A ring is needed that carries the polyurethane tyre of a driverless carrier's drive wheel and can be changed with it. It slides over a gearbox hub 140 mm in diameter and 70 mm long and comes to rest on a flange, 14 mm thick, with eight M6 threads on a 158 mm circle. The tyre is moulded round its outside, has a 200 mm tread and is as wide as the hub is long. The wheel carries up to 5.3 kN and passes on up to 345 Nm. Nothing may stand out past the hub's outer shoulder on the open side. With two to a vehicle, 40 are made a year.

The hub centres the ring and the screws drive it. Eight M6 screws at about 9 kN each hold 8 x 9,000 N x 0.15 x 0.079 m = 850 Nm by friction, well over the 345 Nm peak, so the ring needs no key.

It is turned from a sawn ring of S355 tube, bored 140 mm, 70 mm long and 184 mm outside. That leaves 8 mm for the tyre and 7.5 mm of steel outside the screws' counterbores. The outside is turned smooth, then grit-blasted and coated with a bonding agent just before the tyre is moulded on, so that the tyre bonds to it all over. The peak of 345 Nm asks 0.09 MPa of the bond in shear.

The screws go right through. Their heads sit in counterbores 11 mm wide and 9 mm deep, 3 mm below the face, which keeps the open side flush. A 1 mm chamfer at both mouths of the bore starts it on the hub.

The part in FreeCAD (millimetres):

```python
"""Wheel ring."""

import math
import FreeCAD as App
import Part
from FreeCAD import Vector

CLEAR = {4: 4.5, 5: 5.5, 6: 6.6, 8: 9, 10: 11, 16: 17.5}  # ISO 273 medium clearance holes
LEAD_IN = 1
WHEEL_W = 70
RING_D, HUB_D, WHEEL_PCD, WHEEL_SCREWS, WHEEL_CBORE = 184, 140, 158, 8, (11, 9)


def circle_of(d, count, start=0):
    return [(d / 2 * math.cos(a), d / 2 * math.sin(a)) for a in (math.radians(start + k * 360 / count) for k in range(count))]


def turned(*profile):
    """A solid of revolution about z, from (diameter, z) corners."""
    points = [Vector(d / 2, 0, z) for d, z in profile]
    face = Part.Face(Part.makePolygon(points + points[:1]))
    return face.revolve(Vector(0, 0, 0), Vector(0, 0, 1), 360)


def sleeve(outer, inner, z0, z1, edge=LEAD_IN, mouth=LEAD_IN):
    outside = [(outer - 2 * edge, z0), (outer, z0 + edge), (outer, z1 - edge), (outer - 2 * edge, z1)]
    inside = [(inner + 2 * mouth, z1), (inner, z1 - mouth), (inner, z0 + mouth), (inner + 2 * mouth, z0)] if inner else [(0, z1), (0, z0)]
    return turned(*dict.fromkeys(outside + inside))


blank = sleeve(RING_D, HUB_D, 0, WHEEL_W, 0)
holes = []
for x, y in circle_of(WHEEL_PCD, WHEEL_SCREWS):
    holes.append(Part.makeCylinder(CLEAR[6] / 2, WHEEL_W, Vector(x, y, 0)))
    holes.append(Part.makeCylinder(WHEEL_CBORE[0] / 2, WHEEL_CBORE[1], Vector(x, y, WHEEL_W - WHEEL_CBORE[1])))
ring = blank.cut(holes).removeSplitter()

result = ring
Part.show(result)
```
